- Forms the mouth of a buoy's equipment well and seals against a flat lid, to IP67.
- It is joined for good to the top of a stainless barrel, 324 mm outside with a 3 mm wall.
- The lid is 324 mm across. Twelve M8 screws hold it, on a radius of 150 mm, at 15 degrees and every 30 degrees on. They reach 8 mm below the lid and are tightened to 10 N m.
- An equipment rack 248 mm across must pass through.
- Up to 25 mm of height is free between barrel and lid.
- Salt spray; opened on deck by a crew in gloves.
- 60 a year.

The screws lie inside the barrel's wall, so a through hole would open into the dry well. The threads are therefore blind, and they set the thickness. Twelve millimetres of thread, 2.5 mm of run-out and the drill's point take 16.5 mm; a 19.5 mm ring keeps 3 mm below.

The ring is laser-cut from 316 plate. Its bore of 257 mm passes the rack with 4.5 mm all round.

An O-ring of 266 × 4 mm lies in a milled groove, 5.5 wide and 3.1 mm deep. That squeezes the cord by 22 % and fills 74 % of the groove. The groove opens upward, so the seal stays put while the lid is off, and it lies inside the screws, so water at their threads stays outside.

Welding pulls the ring out of flat. The sealing face is ground afterwards, and the threads are cut last.

The part in FreeCAD (millimetres):

```python
"""Lid flange."""

import FreeCAD as App
import Part
from FreeCAD import Vector
import math

WELL_D, WELL_WALL = 273, 8
WELL_IN_R = WELL_D / 2 - WELL_WALL
BARREL_D = 324
LID_D = BARREL_D
LID_BOLT_R = 150
LID_BOLT_COUNT = 12
LID_FLANGE_T = 19.5
SEAL_BORE = 266
SEAL_GROOVE_W = 5.5
SEAL_GROOVE_DEEP = 3.1
PITCH = {3: 0.5, 4: 0.7, 5: 0.8, 6: 1, 8: 1.25, 10: 1.5, 12: 1.75, 16: 2, 20: 2.5}
TAP_DRILL = {4: 3.3, 5: 4.2, 6: 5, 8: 6.8, 10: 8.5, 12: 10.2}


def polar(r, angle):
    return r * math.cos(math.radians(angle)), r * math.sin(math.radians(angle))


def ring_of(r, count, start=0):
    return [polar(r, start + 360 * k / count) for k in range(count)]


LID_BOLTS = ring_of(LID_BOLT_R, LID_BOLT_COUNT, 15)
LID_TAP = 12


def pipe(d, wall, length):
    return Part.makeCylinder(d / 2, length).cut(Part.makeCylinder(d / 2 - wall, length))


def blind_thread(d, deep):
    """A tapped hole from z = 0 down; the drill goes two pitches deeper."""
    core, end = TAP_DRILL[d] / 2, -deep - 2 * PITCH[d]
    thread = Part.makeCylinder(d / 2, deep, Vector(0, 0, -deep))
    drill = Part.makeCylinder(core, -deep - end, Vector(0, 0, end))
    tip = Part.makeCone(0, core, 0.6 * core, Vector(0, 0, end - 0.6 * core))
    return thread.multiFuse([drill, tip])


def make_lid_flange():
    thread = blind_thread(8, LID_TAP)
    flange = pipe(LID_D, LID_D / 2 - WELL_IN_R, LID_FLANGE_T)
    groove = pipe(SEAL_BORE + 2 * SEAL_GROOVE_W, SEAL_GROOVE_W, SEAL_GROOVE_DEEP)
    flange = flange.cut(groove.translated(Vector(0, 0, LID_FLANGE_T - SEAL_GROOVE_DEEP)))
    for x, y in LID_BOLTS:
        flange = flange.cut(thread.translated(Vector(x, y, LID_FLANGE_T)))
    return flange


result = make_lid_flange()
Part.show(result)
```
